- Rear one of three columns between the two decks of a robot forearm. It also carries a power board.
- Decks are 129.5 mm apart. An M3 screw comes up through the lower one, an M4 screw down through the upper one.
- Board: two standoffs, 5.5 mm hexagons with 6 mm M3 studs, on the side facing the forearm's axis. They sit 62.5 and 106.5 mm above the lower deck, 5 mm from the column's axis. They also bring in about 2 W of heat.
- Load: about 290 N along it, and a third of 40 N sideways.
- Two nuts beside its foot, 11.3 mm away, have 8 mm hexagons from 8.5 to 14.5 mm above the lower deck. Below the hexagons they are round, 12 mm across; above, they are 8.5 mm across and reach up to 66 mm. A spanner must turn them.
- Make 40 a year; it shows from outside.

This is a 12 mm round bar of 6061, which is stiff enough and leads the board's heat away. The ends are faced to 129.5 mm and tapped M3 below and M4 above.

The spanner decides the foot. I turn it down to 8 mm for the first 15 mm, which leaves 7.3 mm from each nut's axis to the column. A common 8 mm open spanner has a head about 18 mm wide, so to the side it reaches 9 mm and would strike the column. It goes on with its open mouth toward the column: there the jaws end about 5 mm past the nut's axis. Their outer corners lie 56 degrees off the line between the axes and the column fills 21, which leaves 35 degrees of swing each way; the next flats need 60 in all. The foot is also the weakest section. Sideways load gives 40 × 129.5 / 6 = 860 N mm, about 18 MPa, and the 290 N adds 7 MPa.

For the standoffs I mill two flats, 1 mm deep and 8 mm high. A 5.5 mm hexagon sits fully on the 6.6 mm width that this opens. The M3 threads run right through the column, so there is no blind hole to bottom in. A fine ring groove runs round the bar 7 mm below the top, and the surface is anodised copper.

The model, in build123d:

```python
"""Board column."""

from build123d import *

PITCHES = {1.6: 0.35, 2: 0.4, 2.5: 0.45, 3: 0.5, 4: 0.7, 5: 0.8, 6: 1}
LOWER_Z = 142
UPPER_Z = 277
LOWER_DECK = 5.5
COLUMN, COLUMN_FOOT = 12, (8, 15)
TUBE = 12
TUBE_SEAM = (0.5, 0.3, 7)  # round tubes and columns: width, depth, below the deck
POWER_Z = UPPER_Z - 45
POWER_SCREWS = ((0, -22), (0, 22))
X = Vector(1, 0, 0)
Z = Vector(0, 0, 1)
CUT = Mode.SUBTRACT
BASE = (Align.CENTER, Align.CENTER, Align.MIN)


def peg(d, at, along, length, mode=Mode.ADD):
    with Locations(Plane(at, z_dir=along)):
        Cylinder(d / 2, length, align=BASE, mode=mode)


def hole(d, at, along, depth, lead_in=0):
    peg(d, at, along, depth, CUT)
    if lead_in:
        with Locations(Plane(at, z_dir=along)):
            Cone(d / 2 + lead_in, d / 2, lead_in, align=BASE, mode=CUT)


def thread(d, at, along, depth, pitch=None, drilled=None, male=False):
    """A thread as the product lists it; a blind one is drilled on to that depth."""
    at, pitch = Vector(at), pitch or PITCHES[d]
    return {"male": male, "d": d, "pitch": pitch, "from": tuple(at), "to": tuple(at + Vector(along).normalized() * depth), **({"drilled": drilled} if drilled else {})}


def tap(threads):
    for t in threads:
        way = Vector(t["to"]) - Vector(t["from"])
        hole(t["d"], t["from"], way, way.length)
        if "drilled" in t:
            hole(round(t["d"] - t["pitch"] + 0.001, 2 if t["d"] <= 3 else 1), t["from"], way, t["drilled"])


def block(x0, x1, y0, y1, z0, z1, mode=Mode.ADD, at=Location()):
    with Locations(at * Pos((x0 + x1) / 2, (y0 + y1) / 2, (z0 + z1) / 2)):
        Box(abs(x1 - x0), abs(y1 - y0), abs(z1 - z0), mode=mode)


def outline(*corners):
    """A flat face; a corner is (a, b), or (a, b, radius) where it is rounded."""
    face = Face(Wire.make_polygon([c[:2] for c in corners]))
    for a, b, radius in (c for c in corners if len(c) > 2):
        face = face.fillet_2d(radius, [face.vertices().sort_by_distance((a, b, 0))[0]])
    return face


def turn(*profile, mode=Mode.ADD):
    """Revolves corners (radius, z) about z."""
    revolve(Plane.XZ.location * outline(*profile), Axis.Z, mode=mode)


COLUMN_Z = LOWER_Z + LOWER_DECK
COLUMN_LENGTH = UPPER_Z - COLUMN_Z
COLUMN_THREADS = [thread(3, (0, 0, 0), Z, 7.5, drilled=9.5), thread(4, (0, 0, COLUMN_LENGTH), -Z, 9, drilled=12)]
BOARD_COLUMN_THREADS = COLUMN_THREADS + [thread(3, (1 - COLUMN / 2, 0, POWER_Z + z - COLUMN_Z), X, COLUMN - 1) for _, z in POWER_SCREWS]


def tube_seam(top):
    width, depth, below = TUBE_SEAM
    turn((TUBE / 2 - depth, top - below - width / 2), (TUBE, top - below - width / 2), (TUBE, top - below + width / 2), (TUBE / 2 - depth, top - below + width / 2), mode=CUT)


threads = BOARD_COLUMN_THREADS

r, (foot, high) = COLUMN / 2, COLUMN_FOOT
with BuildPart() as part:
    turn((0, 0), (foot / 2, 0), (foot / 2, high), (r, high + 1), (r, COLUMN_LENGTH - 0.3), (r - 0.3, COLUMN_LENGTH), (0, COLUMN_LENGTH))  # slim where a spanner takes the posts beside it
    tube_seam(COLUMN_LENGTH)
    for t in threads[2:]:
        block(-r - 1, 1 - r, -r, r, t["from"][2] - 4, t["from"][2] + 4, CUT)
    tap(threads)

result = part.part
```
